Oil and fuel tanks of thin welded steel are bolted into a machine that shakes hard. One kind of foot serves every tank, and also carries an air cleaner on top of one of them.

- Each foot takes two M10 screws, 70 mm apart.
- Under or beside a tank, the screws come through a 20 mm plate and reach 10 mm beyond it. At the air cleaner they reach 11 mm.
- The tank's wall behind the foot is 3 mm steel. No screw may touch or pierce it, and nobody can reach inside to hold a nut.
- The heaviest tank weighs about 50 kg full and stands on two feet. Allow for shaking at five times its weight.
- Yearly need: 700.

With no access from inside, the thread must be in the foot itself, and the foot must be thicker than the longest screw's reach. Plate of 12 mm leaves 1 mm beyond the 11 mm screw. The other screws have 10 mm of thread, one diameter. The holes can go right through, since the tank's unbroken wall closes them from behind.

Five times 50 kg on two feet is about 1.2 kN each, which is little for two M10 screws. What needs care is the thin wall, so the foot spreads the load over 40 × 120 mm and gives a weld up to 313 mm long round its edge. Corners of R4 let that weld run round without a stop.

It is laser cut from S355 and tapped, with no bends and no left or right hand.

The part in build123d (millimetres):

```python
"""Tank foot."""

import math
from build123d import *

TANK_FOOT = (40, 120, 12)
TANK_FOOT_HOLES = (-35, 35)


def outline(points):
    """A closed sketch. (x, y) is a corner, (x, y, r) a rounded corner; with any fourth value, the point is the centre of an arc of radius r."""
    if sum(a[0] * b[1] - a[1] * b[0] for a, b in zip(points, [*points[1:], points[0]])) < 0:
        points = points[::-1]
    runs = []
    for a, b in zip(points, [*points[1:], points[0]]):
        ra, rb = (p[2] if len(p) == 4 else 0 for p in (a, b))
        heading = math.atan2(b[1] - a[1], b[0] - a[0]) + math.asin((ra - rb) / math.dist(a[:2], b[:2]))
        along = Vector(math.cos(heading), math.sin(heading))
        out = Vector(along.Y, -along.X)
        runs.append([Vector(a[:2]) + out * ra, Vector(b[:2]) + out * rb, along])
    arcs = []
    for before, after, p in zip([runs[-1], *runs], runs, points):
        if len(p) == 3:
            back = p[2] * math.tan(math.radians(before[2].get_angle(after[2])) / 2)
            before[1], after[0] = before[1] - before[2] * back, after[0] + after[2] * back
        if len(p) > 2:
            arcs.append(Edge.make_tangent_arc(before[1], before[2], after[0]))
    return Face(Wire([*(Edge.make_line(a, b) for a, b, _ in runs), *arcs]))


def oblong(length, width, r=0, at=(0, 0)):
    """The corners of a rectangle about a point."""
    corners = [(at[0] + sx * length / 2, at[1] + sy * width / 2) for sx, sy in ((-1, -1), (1, -1), (1, 1), (-1, 1))]
    return [(*c, r) if r else c for c in corners]


points = oblong(*TANK_FOOT[:2], 4)
t = TANK_FOOT[2]
holes = [(0, y, 10) for y in TANK_FOOT_HOLES]
windows = ()

with BuildPart() as part:
    with BuildSketch():
        if isinstance(points, list):
            add(outline(points))
        else:
            Circle(points / 2)
        for x, y, d in holes:
            with Locations((x, y)):
                Circle(d / 2, mode=Mode.SUBTRACT)
        for window in windows:
            add(outline(window), mode=Mode.SUBTRACT)
    extrude(amount=t)

result = part.part
```
